A two-stroke's silencer sits against the flat side of its cylinder, right above the edge of a nylon cowl, and the cowl must be shielded from its heat. Measure from the line through two M5 threads in that side, 74 mm apart. The silencer's underside is 6 mm above the line; it is 62 mm long, centred between the threads to within 2 mm, and stands out 32 mm. The cowl's edge is 4 mm from the cylinder and, midway between the threads, about 17 mm below the line; toward the rear it rises, to about 11 mm below the line 31 mm behind the middle. A 12 mm tailpipe leaves the silencer downward, sloping outward, and 6 mm below the line its near side is 23 mm from the cylinder. The shield sees exhaust heat and constant engine vibration, 150 engines a year.

The shield needs a face to screw on and a leaf under the hot box, so one bend in a thin sheet does it. I take bright stainless steel, 0.5 mm thick. It reflects heat, doesn't rust, and weighs next to nothing on a shaking engine.

The flange lies against the cylinder and ends 0.5 mm below the silencer. It is 85 mm long, to reach both M5 screws. The leaf leaves it 6 mm below the screw line, about midway between silencer and cowl, with air on both sides. At the leaf's rear end, where the cowl rises, 5 mm of that air is left below it.

The leaf is 62 mm long, like the silencer. It reaches out 21 mm, because at 23 mm it would touch the tailpipe. The outer part of the silencer stays uncovered for that reason. Its free corners are rounded to 4 mm for the fitter's fingers.

The part in build123d (millimetres):

```python
"""Heat shield. The flange lies on z = 0, against the cylinder; the leaf reaches out under the silencer.

x points up from the leaf's underside, so the screw line is at x = 6; y = 0 is midway between the screws.
"""

from build123d import *

WINDOW_R = 4
CLEAR_M5 = 5.5
BLOCK_L = 88
BLOCK_Z = (46, 112)
BLOCK_HOLE_IN = 7
SHIELD_T, SHIELD_Z, SHIELD_LEAF, SHIELD_L = 0.5, (47, 58.5), (21, 62), 85  # between silencer and cowl
SHIELD_HOLES = [(BLOCK_Z[0] + BLOCK_HOLE_IN - SHIELD_Z[0], way * (BLOCK_L / 2 - BLOCK_HOLE_IN)) for way in (-1, 1)]

flange, (reach, length) = SHIELD_Z[1] - SHIELD_Z[0], SHIELD_LEAF
with BuildPart() as part:
    with BuildSketch(Plane.XZ) as profile:
        Polygon((0, 0), (flange, 0), (flange, SHIELD_T), (SHIELD_T, SHIELD_T), (SHIELD_T, reach), (0, reach), align=None)
        for corner, radius in (((0, 0), 2 * SHIELD_T), ((SHIELD_T, SHIELD_T), SHIELD_T)):
            fillet(profile.vertices().sort_by_distance((*corner, 0))[0], radius)
    extrude(amount=length / 2, both=True)
    fillet(part.faces().sort_by(Axis.Z)[-1].edges().filter_by(Axis.X), WINDOW_R)
    with BuildSketch():
        with Locations((flange, 0)):
            RectangleRounded(flange - 3 * SHIELD_T, SHIELD_L, 2, align=(Align.MAX, Align.CENTER))
    extrude(amount=SHIELD_T)
    with Locations(SHIELD_HOLES):
        Hole(CLEAR_M5 / 2)

result = part.part
```
